- Keeps a long compression spring straight where it crosses an open gap between a drive shaft and a sliding holder.
- Datum: the drive shaft's front face, forward positive, all on one axis.
- The shaft has a spring seat 3 mm deep and, from its floor, a 6 mm hole 16 mm deep to hold this part.
- Spring: 10.6 mm outside, 1.1 mm wire, 324 mm long when free and 174 mm when fitted, 30 to 40 N.
- The holder's 11 mm bore takes the spring's other end. The holder's mouth moves between 52 and 2 mm from the datum, and the floor of its bore between 171 and 121 mm. Mounting can bring both 1 mm closer or take both 4 mm farther off.
- Shaft, spring and holder turn together, in grease.
- Needed: 400 a year.

The spring is squeezed from 324 to 174 mm, by 46%. The 52 mm of it in the open gap is 97 mm when free, on a mean diameter of 9.5 mm about 10 to 1, so it would buckle there. The pin fills its 8.4 mm inside with 7.94 mm, leaving 0.23 mm all round for free sliding. That is 5/16 inch bar, so the long diameter needs no turning.

Its length comes from both ends of travel. The tip stands 112 mm ahead of the datum: 60 mm inside the holder when that is out (56 mm in the farthest mounting), and 9 mm short of the bore's floor when it is in, or 8 mm in the closest mounting.

The tip tapers to 4.9 mm over 4 mm, so the coils slip over it without catching. A shank of 6.02 mm, 14 mm long, is pressed into the 6 mm hole, and the shoulder stops on the seat's floor. The side load is only that of a light spring, so plain C45, turned and with a ground shank, is enough.

The part in CadQuery (millimetres):

```python
"""Guide pin. z = 0 is the tip and z runs back to the shank, so the drive shaft's front face is at z = 112."""

import cadquery as cq

LEAD = 0.5  # lead-in chamfers
STEP_LEAD = 0.3
PRESS = 0.02
GUIDE_D, GUIDE_L, GUIDE_SHANK_D, GUIDE_SHANK_L = 7.938, 115, 6, 14  # 5/16 inch bar

guide_r = GUIDE_D / 2
shank_r = (GUIDE_SHANK_D + PRESS) / 2
length = GUIDE_L + GUIDE_SHANK_L

GUIDE_OUTSIDE = [
    (guide_r - 1.5, 0),
    (guide_r, 4),
    (guide_r, GUIDE_L - STEP_LEAD),
    (guide_r - STEP_LEAD, GUIDE_L),
    (shank_r, GUIDE_L),
    (shank_r, length - LEAD),
    (shank_r - LEAD, length),
]

pin = (
    cq.Workplane("XZ")
    .polyline([(0, 0), *GUIDE_OUTSIDE, (0, length)])
    .close()
    .revolve(360, (0, 0), (0, 1))
)

result = pin
```
